This pin couples baggage dollies to a tow tractor. A worker lifts it by hand, and it must stay up or down by itself.

Heights are from the underside of the lowest jaw. Three jaws lie at 0–20, 90–110 and 180–200 mm, and a guide plate at 410–430 mm, all with 31 mm holes in line. The drawbar eyes fit a 30 mm pin. Raised by 200 mm, it must free both gaps between the jaws.

A sprung plunger in the guide, 6 mm across and at height 420, reaches to 10 mm from the pin's axis, and draws back 6 mm. It must hold the pin in both positions, however the pin is turned. Two 10 mm grooved pins are pressed across it: a stop that meets the top jaw and the guide's underside, and a handle above the guide.

Pull is 20 kN in either gap. Outdoors; 60 a year.

The worst pull is 20 kN midway between two jaws, 90 mm apart at their centres. That bends the pin with 20 × 90 / 4 = 450 N m, or 170 MPa in a 30 mm round. 42CrMo4 bright bar carries this with a good reserve, and only the ends and grooves need turning.

The pin is 495 mm long. Down, it reaches 15 mm below the lowest jaw; raised, its tip is 5 mm above the upper gap. A 12 mm cone at the tip finds the holes.

Two ring grooves, 200 mm apart, take the plunger at any angle of the pin. They are 7 mm wide for the 6 mm plunger, with a 19.5 mm root. Both lie above the top jaw when the pin is down, so the pull never bends the thin sections.

Cross holes at 220 and 477 mm from the tip are drilled for the stop and the handle.

The model, in OpenSCAD:

```openscad
// Hitch pin. The latch finds either ring groove however the pin is turned; both lie above the loaded length.
//
// The pin is drawn from its tip, z = 0, which lies 15 below the lowest jaw's underside when the pin is down.
// The heights of jaws, guide and latch in the constants are from the ground.

$fn = 96;

HITCH_LEVELS = [328, 418];
JAW_T = 20;
HITCH_PIN_D = 30;
HITCH_LIFT = 200;
HITCH_STOP_D = 10;
JAW_PITCH = HITCH_LEVELS[1] - HITCH_LEVELS[0];
JAW_Z = [for (k = [0:2]) HITCH_LEVELS[0] - (JAW_PITCH + JAW_T) / 2 + k * JAW_PITCH];
GUIDE_Z = JAW_Z[2] + JAW_T + HITCH_STOP_D + HITCH_LIFT;
HITCH_PIN_Z = JAW_Z[0] - 15;
HITCH_PIN_L = 495;
HITCH_GRIP_Z = 477;
HITCH_STOP_Z = JAW_Z[2] + JAW_T + HITCH_STOP_D / 2 - HITCH_PIN_Z;
LATCH_Z = GUIDE_Z + JAW_T / 2;      // a sprung plunger holds the pin down or up
LATCH_GROOVE = [19.5, 7];           // root and width
LATCH_GROOVE_Z = [for (up = [HITCH_LIFT, 0]) LATCH_Z - HITCH_PIN_Z - up];
TIP = [5, 12];                      // the tip's taper, radial and along the pin
CHAMFER = 2;

// The half section of the pin about z.
module profile() {
    r = HITCH_PIN_D / 2;
    root = LATCH_GROOVE[0] / 2;
    width = LATCH_GROOVE[1];
    grooves = [
        for (z = LATCH_GROOVE_Z)
            each [[r, z - width / 2], [root, z - width / 2], [root, z + width / 2], [r, z + width / 2]]
    ];
    polygon(concat(
        [[0, 0], [r - TIP[0], 0], [r, TIP[1]]],
        grooves,
        [[r, HITCH_PIN_L - CHAMFER], [r - CHAMFER, HITCH_PIN_L], [0, HITCH_PIN_L]]
    ));
}

difference() {
    rotate_extrude() profile();
    for (z = [HITCH_STOP_Z, HITCH_GRIP_Z])
        translate([0, 0, z])
            rotate([0, 90, 0])
                cylinder(d = HITCH_STOP_D, h = 40, center = true);
}
```
